Oil enters a sealed transformer through a brass filler neck on the cover. We need the seat into which that neck is screwed.

The cover is a flat 5 mm steel plate with an 18 mm hole on the neck's axis. The neck has an M20 × 1.5 thread, and above it a hexagon of 30 mm across flats. Under the hexagon lies a flat rubber ring, 27 mm outside and 2.5 mm thick, to be squeezed to 2 mm. The neck's lower end must stay clear of the cover. The oil gauge's round base stands beside it, its edge 37 mm from the axis.

The tank is filled under vacuum. In service the joint sees about 0.19 bar at most, and suction when cold. Rain collects on the cover, and none may be drawn in. Air is -25 to 40 °C. One is fitted per unit, which makes 1,000 a year.

Tapped straight into the 5 mm cover, the M20 × 1.5 thread would have about three turns, and the seal would lie at the level of standing rain. A boss welded on top cures both.

It is 10 mm high and tapped through. The neck fills about 8 mm of the thread, five turns, and its end stays 1 mm above the cover. The sealing face is lifted 10 mm clear of the plate, which matters because a cold tank sucks.

It is 36 mm in diameter. The 1 mm chamfer leaves a flat 34 mm across, more than the 27 mm ring needs, and the boss is just wider than the hexagon's corners at 35 mm. To the gauge's base 19 mm remain, enough to weld all round.

I turn it from S235 bar, which welds to the cover and gives a sealing face square to the thread. The thread is masked for painting, and a 0.5 mm chamfer leads the neck in.

The part in FreeCAD (millimetres):

```python
"""Filler boss."""

import FreeCAD as App
import Part
from FreeCAD import Vector

SMALL_THREAD = 20
MOUTH = 0.5  # chamfer at the mouths of threads and bores
FILLER_BOSS_D, FILLER_BOSS_H = 36, 10


def disc(d, z0, z1):
    """A cylinder on the z axis."""
    return Part.makeCylinder(d / 2, z1 - z0, Vector(0, 0, z0))


def rims(piece, d, *heights):
    """The round edges of that diameter at those heights."""
    return [e for e in piece.Edges if isinstance(e.Curve, Part.Circle) and abs(e.Curve.Radius - d / 2) < 1e-3 and any(abs(e.Curve.Center.z - z) < 1e-3 for z in heights)]


thread_d = SMALL_THREAD
outside = FILLER_BOSS_D
height = FILLER_BOSS_H
edge = 1

piece = disc(outside, 0, height).cut(disc(thread_d, -1, height + 1))
piece = piece.makeChamfer(edge, rims(piece, outside, height))
piece = piece.makeChamfer(MOUTH, rims(piece, thread_d, height))

result = piece
Part.show(result)
```
